Four equal links guide the scrubbing deck and keep it level as it rises and sinks. Design one link.

Its datum is the chassis pin; the deck pin is 126 mm away. Both pins are 10 mm shoulder screws, in flanged polymer bushes of 12 mm outside diameter that are pushed in from the inner side. Between bush flange and screw head there is 8.75 mm for the link. A 20 mm tube from the opposite link butts against the inner face, midway between the pins, so that both sides move together.

The link swings through about 33°. The worst load comes when the deck hits a fixed sill. The drive then pushes with 1.5 kN, 211 mm below the upper pins, and the links are only 55 mm apart. Allow 5.8 kN along one link, in either direction. It runs wet, with grit. That makes 1,200 a year.

The load runs straight from pin to pin, so a flat bar does the job: S235, 8 mm thick, 28 wide and 154 long. It is laser cut, then coated against the wet.

The steel is weakest beside a bush. There (28 − 12) × 8 = 128 mm² remain, and 5.8 kN gives 45 MPa. In compression even a 4 mm bar would buckle sideways only at about 19 kN, so the steel alone would do with half the thickness.

It is the bushes that need 8 mm. In a 4 mm link the 10 mm pin would press on only 10 × 4 = 40 mm² of backed bush, so 5.8 kN would give 145 MPa, and a good polymer bush bears about 80 MPa. The link is therefore 8 mm thick, and its bushes reach 8 mm beyond their flange, so they are ordered 9 mm long over all. That brings the pressure down to 73 MPa, and leaves 0.75 mm of the 8.75 mm free under the screw head.

The two bores decide how well the deck stays level, and a laser-cut edge is too rough to hold a bush. Both are reamed to 11.98 mm, which grips a 12 mm bush lightly. The ends are rounded to 13 mm about the pins, so nothing sticks out as the link swings. The middle stays plain, as a flat face for the cross tube's weld.

CAD program (FreeCAD, mm):

```python
"""Lift link."""

import FreeCAD as App
import Part
from FreeCAD import Vector

LINK_T = 8  # backs the bushes over their full 8 mm
BUSH_SEAT = 11.98  # reamed, for a 12 mm polymer bush
LINK_LENGTH = 126

flat = Part.makeBox(LINK_T, LINK_LENGTH + 28, 28, Vector(-LINK_T / 2, -14, -14))
corners = [e for e in flat.Edges if e.BoundBox.XLength > LINK_T / 2]
flat = flat.makeFillet(13, corners)

holes = [(BUSH_SEAT, [(0, 0), (LINK_LENGTH, 0)])]
for d, centres in holes:
    for y, z in centres:
        flat = flat.cut(
            Part.makeCylinder(d / 2, LINK_T + 2, Vector(-LINK_T / 2 - 1, y, z), Vector(1, 0, 0))
        )

result = flat
Part.show(result)
```
